Round the front half of a robot's floor plate runs a 4 mm thick pressure switch, and a soft edge must close it on touching an obstacle; the same piece, turned round, serves the rear, so 600 are needed a year. The plate's underside is 31 mm above the floor and its bowed outline is 476 wide and 526 mm deep with 113 mm corners; the skirt starts 38 mm up, 9 mm outside the plate. From the robot's centre, front being -y, the plate has M4 threads at (±227, -40), (±223, -124) and (±72, -250), and 7.6 mm screw heads below it at (±223, -94) and (±103, -246). Wheels 54 wide and 140 mm in diameter turn at (±190, 0), castors sweep 63 mm round (±145, -170) and sway 7 mm fore and aft, and the robot crosses 15 mm sills indoors.

The edge has to be soft to the touch yet hold its line, so it is one EPDM pressing with a stiff lip on a weak hinge. The lip is about 8 mm thick and stands 3 mm ahead of the skirt, so it meets an obstacle first. It hangs on a web only 2.5 mm thick at the bottom and swings in against the switch. Its top stays 1 mm below the skirt.

A 4 mm flange lies under the plate, bonded and held by six screws. Holes of 9 mm let it pass the existing screw heads. It is cut back to leave 3 mm round each wheel, and follows the castors' sweep. The underside is 19.5 mm above the floor. Two skids near the corners reach 3 mm lower to take the scraping, which still leaves 16.5 mm above the floor, enough for a 15 mm sill.

The part in FreeCAD (millimetres):

```python
"""Bumper. The front half; the rear half is the same piece turned round. Its lip hinges on the thin web at the bottom."""

import math
import FreeCAD as App
import Part
from FreeCAD import Vector

SIDES = (1, -1)
Z = Vector(0, 0, 1)


def pair(x, y):
    return [(x, y), (-x, y)]


def four(x, y):
    return pair(x, -y) + pair(x, y)


def polar(origin, length, angle):
    return origin[0] + length * math.cos(math.radians(angle)), origin[1] + length * math.sin(math.radians(angle))


def tan(angle):
    return math.tan(math.radians(angle))


HALF_W = 210
HALF_D = 235
FRONT_R, CORNER_R = 1200, 85
SIDE_R = 2000
SKIN = 3
SKIRT_Z, SKIRT_OUT, SKIRT_DRAFT = 38, 37, 3
BUMPER_Z, BUMPER_LEAD = 19.5, 3  # its lip meets an obstacle so far ahead of the skirt, and closes the switch after 1.7
BUMPER_WALL, BUMPER_WEB, BUMPER_FLANGE, BUMPER_IN = 5, 2.5, 4, 8
BUMPER_BEARINGS, BUMPER_SCREW_OUT = (10, 29, 74), 17
SKID_X, SKID_H = 183, 3  # they clear a 15 mm step
FLOOR_Z, STEEL, FLOOR_OUT = 31, 4, 28
FLOOR_TOP = FLOOR_Z + STEEL
CASTOR_X, FRONT_CASTOR_Y, REAR_CASTOR_Y = 145, -170, 177
CASTORS = pair(CASTOR_X, FRONT_CASTOR_Y) + pair(CASTOR_X, REAR_CASTOR_Y)
CASTOR_ROOM = 64
CASTOR_SWAY = 14
BLOCK_W = 20
BLOCK_H = 20
BLOCK_SCREW = 18
BLOCK_BEARINGS = [21.5, 68.5, 111.5, 158.5, 201.5, 338.5, 248.5, 291.5]
TRACK = 380
WHEEL_D = 140
HUB_W = 54
BUMPER_ROOM = 3


def corner_centre():
    """The centre of the corner that is tangent to the front bow and the side bow."""
    x, y = HALF_W - CORNER_R, HALF_D - CORNER_R
    for _ in range(20):
        x = HALF_W - SIDE_R + math.sqrt((SIDE_R - CORNER_R) ** 2 - y * y)
        y = HALF_D - FRONT_R + math.sqrt((FRONT_R - CORNER_R) ** 2 - x * x)
    return Vector(x, y, 0)


def on_plan(bearing, out=0):
    """The point of the plan that lies at that bearing from its middle."""
    way, c = Vector(*polar((0, 0), 1, bearing)), corner_centre()
    ray, side, front = Vector(abs(way.x), abs(way.y), 0), Vector(HALF_W - SIDE_R, 0, 0), Vector(0, HALF_D - FRONT_R, 0)
    reach = [
        ray.dot(centre) + math.sqrt(max((r + out) ** 2 - ray.cross(centre).z ** 2, 0))
        for centre, r in ((side, SIDE_R), (front, FRONT_R), (c, CORNER_R))
    ]
    arc = 0 if (c - side).cross(ray * reach[0] - c).z < 0 else 1 if (c - front).cross(ray * reach[1] - c).z > 0 else 2
    return polar((0, 0), reach[arc], bearing)


def outline(out=0):
    """The plan, so far outside the cabinet's skin."""
    c = corner_centre()
    ways = (c - Vector(HALF_W - SIDE_R, 0, 0), Vector(1, 1, 0), c - Vector(0, HALF_D - FRONT_R, 0))
    s, m, f = [c + way.normalize() * (CORNER_R + out) for way in ways]
    half = [(s.x, -s.y), (HALF_W + out, 0), (s.x, s.y), (m.x, m.y), (f.x, f.y), (0, HALF_D + out), (-f.x, f.y), (-m.x, m.y)]
    points = [Vector(x, y, 0) for x, y in half + [(-x, -y) for x, y in half] + half[:1]]
    return Part.Wire([Part.Arc(*points[k:k + 3]).toShape() for k in range(0, 16, 2)])


def slot(length, width):
    """A slot along x, with that length between the centres of its ends."""
    h, r = length / 2, width / 2
    a, b, c, d = Vector(-h, -r, 0), Vector(h, -r, 0), Vector(h, r, 0), Vector(-h, r, 0)
    return Part.Face(Part.Wire([
        Part.LineSegment(a, b).toShape(),
        Part.Arc(b, Vector(h + r, 0, 0), c).toShape(),
        Part.LineSegment(c, d).toShape(),
        Part.Arc(d, Vector(-h - r, 0, 0), a).toShape(),
    ]))


def castor_openings():
    """The front castors sway with their rockers; the rear ones only swivel."""
    openings = []
    for x, y in CASTORS[:2]:
        face = slot(CASTOR_SWAY, 2 * CASTOR_ROOM)
        face.Placement = App.Placement(Vector(x, y, 0), App.Rotation(Z, 90))
        openings.append(face.extrude(Vector(0, 0, SKIRT_Z)))
    for x, y in CASTORS[2:]:
        openings.append(Part.makeCylinder(CASTOR_ROOM, SKIRT_Z, Vector(x, y, 0)))
    return openings


def wheel_openings(room):
    w, d = HUB_W + 2 * room, WHEEL_D + 2 * room
    openings = []
    for x, y in pair(TRACK / 2, 0):
        box = Part.makeBox(w, d, SKIRT_Z, Vector(x - w / 2, y - d / 2, 0))
        openings.append(box.makeFillet(8, [e for e in box.Edges if e.BoundBox.ZLength > 1]))
    return openings


def bumper_screws():
    return [p for bearing in BUMPER_BEARINGS for p in four(*on_plan(bearing, BUMPER_SCREW_OUT))]


def block_screws():
    bow = BLOCK_W ** 2 / 8 / FRONT_R
    out = SKIRT_OUT - SKIN - bow - (FLOOR_TOP + BLOCK_H / 2 - SKIRT_Z) * tan(SKIRT_DRAFT)
    screws = []
    for b in BLOCK_BEARINGS:
        along = Vector(*on_plan(b - 0.01, out)) - Vector(*on_plan(b + 0.01, out))
        p = Vector(*on_plan(b, out)) - Z.cross(along).normalize() * BLOCK_SCREW
        screws.append((p.x, p.y))
    return screws


nose, inner, top = HALF_W + SKIRT_OUT + BUMPER_LEAD, HALF_W + SKIRT_OUT - BUMPER_WALL, SKIRT_Z - 1
edge, web, under = HALF_W + FLOOR_OUT, BUMPER_Z + BUMPER_WEB, FLOOR_Z - BUMPER_FLANGE

# the nose is rounded where its slope meets the upright wall
nose_r = 10
slope = math.atan2(4, under - BUMPER_Z)
round_x, round_z = nose - nose_r, under + nose_r * math.tan(slope / 2)
round_start, round_mid, round_end = [
    Vector(round_x + nose_r * math.cos(a), 0, round_z - nose_r * math.sin(a)) for a in (slope, slope / 2, 0)
]
corners = [round_end] + [Vector(x, 0, z) for x, z in (
    (nose, top), (inner + 0.5, top), (inner, web), (edge + 0.5, web), (edge, FLOOR_Z),
    (HALF_W + BUMPER_IN, FLOOR_Z), (HALF_W + BUMPER_IN, under), (edge - 3, under), (edge - 2.5, BUMPER_Z),
    (nose - 4, BUMPER_Z)
)] + [round_start]
section = Part.Wire(
    [Part.LineSegment(p, q).toShape() for p, q in zip(corners, corners[1:])]
    + [Part.Arc(round_start, round_mid, round_end).toShape()]
)
bumper = outline().makePipeShell([section], True, False)
bumper = bumper.cut(Part.makeBox(3 * HALF_W, 2 * HALF_D, 4 * SKIRT_Z, Vector(-1.5 * HALF_W, -0.25, -2 * SKIRT_Z)))

# wear skids
c = corner_centre()
skid_r = CORNER_R + SKIRT_OUT - 4.5
turn = math.degrees(math.asin((SKID_X - c.x) / skid_r))
skids = []
for s in SIDES:
    face = slot(20 - 3.8, 3.8)
    face.Placement = App.Placement(
        Vector(s * SKID_X, -c.y - skid_r * math.cos(math.radians(turn)), BUMPER_Z), App.Rotation(Z, s * turn)
    )
    skids.append(face.extrude(Vector(0, 0, -SKID_H)))
bumper = bumper.multiFuse(skids).removeSplitter()

holes = [Part.makeCylinder(4.5, SKIRT_Z, Vector(x, y, 0)) for x, y in block_screws()]
holes += [Part.makeCylinder(2.25, SKIRT_Z, Vector(x, y, 0)) for x, y in bumper_screws()]
for tool in castor_openings() + wheel_openings(BUMPER_ROOM) + holes:
    bumper = bumper.cut(tool)

result = bumper.removeSplitter()
Part.show(result)
```
